In a spring-applied holding brake, this part carries two friction rings and passes their torque to the shaft's hub. Design it for 3,000 brakes a year.

- Friction rings: 79 mm outside, 66 mm inside, 1.5 mm thick, one glued to each side.
- Hub: external involute spline, module 2, 23 teeth, 20°, tip diameter 48.8 mm. The part must slide on it freely.
- Torque: 16.3 N m.
- Three 8 mm posts stand round it on an 89 mm circle.
- The brake opens by only 0.25 mm in all, shared between both faces.
- The part with its linings may be up to 5.5 mm thick.
- Dry, up to about 105 °C.

With 0.25 mm of opening for two faces, any wedge or warp makes the brake drag. A plain flat disc is easiest to make true: C45, laser cut with its inner spline and ground to 2 mm, parallel within 0.01 mm. With linings and glue the pack is 5.1 mm.

The outside is 79 mm, equal to the linings. The posts reach in to 81 mm, so 1 mm stays free.

Torque at the 23 mm pitch radius is 16.3 / 0.023 = 709 N. The teeth engage over 2.7 mm of height and 2 mm of thickness. If only a quarter of them bear, the pressure is about 23 MPa, which C45 takes unhardened.

The tooth spaces are 0.1 mm wider than nominal, so the disc slides freely and can come clear of both faces. The price is a little turning play while the brake holds.

The model, in CadQuery:

```python
"""Brake disc."""

import math
import cadquery as cq

DISC_T = 2  # ground
DISC_D = 79
SPLINE_MODULE, SPLINE_TEETH, SPLINE_PLAY = 2, 23, 0.1


def polar(radius, degrees):
    return radius * math.cos(math.radians(degrees)), radius * math.sin(math.radians(degrees))


SPLINE_TIP_R = SPLINE_MODULE * (SPLINE_TEETH + 2) / 2 - 0.6  # topped


def spline_outline(root, tip, thicker):
    """Involute teeth of 20 degrees between two radii, one of them on +X."""
    pitch_r = SPLINE_MODULE * SPLINE_TEETH / 2
    base = pitch_r * math.cos(math.radians(20))

    def involute(r):
        a = math.acos(base / r)
        return math.tan(a) - a

    def half(r):
        return math.degrees((math.pi * SPLINE_MODULE / 2 + thicker) / (2 * pitch_r) + involute(pitch_r) - involute(r))

    flank = (root + tip) / 2
    teeth = cq.Workplane("XY").moveTo(*polar(root, -half(root)))
    for k in range(SPLINE_TEETH):
        middle, following = 360 * k / SPLINE_TEETH, 360 * (k + 1) / SPLINE_TEETH
        teeth = (
            teeth
            .threePointArc(polar(flank, middle - half(flank)), polar(tip, middle - half(tip)))
            .threePointArc(polar(tip, middle), polar(tip, middle + half(tip)))
            .threePointArc(polar(flank, middle + half(flank)), polar(root, middle + half(root)))
            .threePointArc(polar(root, (middle + following) / 2), polar(root, following - half(root)))
        )
    return teeth.close()


spline = spline_outline(SPLINE_MODULE * SPLINE_TEETH / 2 - 1.3, SPLINE_TIP_R + 0.3, SPLINE_PLAY)

result = (
    cq.Workplane("XY")
    .circle(DISC_D / 2)
    .extrude(DISC_T)
    .cut(spline.extrude(DISC_T))
)
```
